Eighty of these a year locate the ends of concrete pump cylinders. A cylinder has an outside diameter of 200 mm, with a 2 mm long lead-in at its end, and is clamped end-on against a flat steel wall by tie rods. The part must centre it there and hold a rubber ring, 200 mm inside and 5 mm thick, that seals round its outside. Two cylinders stand side by side at 240 mm centres, and the nearest tie rod, 20 mm thick, has its axis 140 mm from a cylinder's axis. If grout gets past the metal joint, the ring sees up to 63 bar.

The wall takes the clamping force, so this part only centres and seals. I turn a plain ring from S355 and weld it to the wall.

Its bore is 200.6 mm, 0.3 mm clear all round, with a 1 mm lead at both ends. At 30 mm tall it has room for a groove at mid-height, well past the cylinder's lead-in. The groove is 8.2 mm wide and 208.2 mm across. That leaves 4.1 mm for the 5 mm rubber, a squeeze of 18%.

Alone, the rubber wouldn't hold 63 bar. The gap beside it is 0.3 mm, and up to 0.6 mm where the cylinder lies to one side, while rubber of 70 Shore bridges only about 0.1 mm at that pressure and would be pushed out through it. So the groove also takes a split PTFE back-up ring, 200 mm inside, 208 mm outside and 2 mm thick, which leaves 6.2 mm of its width for the rubber. The pressure comes from the wall, so the back-up ring goes on the side away from it. Both rings are fitted after welding.

The outside is 226 mm. Neighbouring rings then stand 14 mm apart, enough for a weld between them, and the tie rod clears by 17 mm. Behind the groove 8.9 mm of steel remains: 6.3 MPa × 208 / (2 × 8.9) = 74 MPa. The ring is symmetrical, so it can't be welded on the wrong way round.

The model, in CadQuery:

```python
"""Cylinder register."""

import cadquery as cq

PUMP_TUBE_D = 200
REGISTER_L = 30
GROOVE_W = 5.6  # for O-rings of 5 mm
BACK_UP_T = 2  # a split PTFE ring beside the O-ring, away from the wall


def sleeve(outside, inside, length, lead=1):
    """A ring from z = 0 with a lead-in at both ends of its bore."""
    return (
        cq.Workplane("XY")
        .circle(outside / 2)
        .circle(inside / 2)
        .extrude(length)
        .edges("%CIRCLE")
        .edges(cq.selectors.RadiusNthSelector(0))
        .chamfer(lead)
    )


def make_cylinder_register():
    # Centres a concrete cylinder, which stands on the wall itself, and holds its O-ring and back-up ring
    half_width = (GROOVE_W + BACK_UP_T) / 2 + 0.3
    groove = (
        cq.Workplane("XY")
        .workplane(offset=REGISTER_L / 2)
        .circle(PUMP_TUBE_D / 2 + 4.1)
        .extrude(half_width, both=True)
    )
    return sleeve(PUMP_TUBE_D + 26, PUMP_TUBE_D + 0.6, REGISTER_L).cut(groove)


result = make_cylinder_register()
```
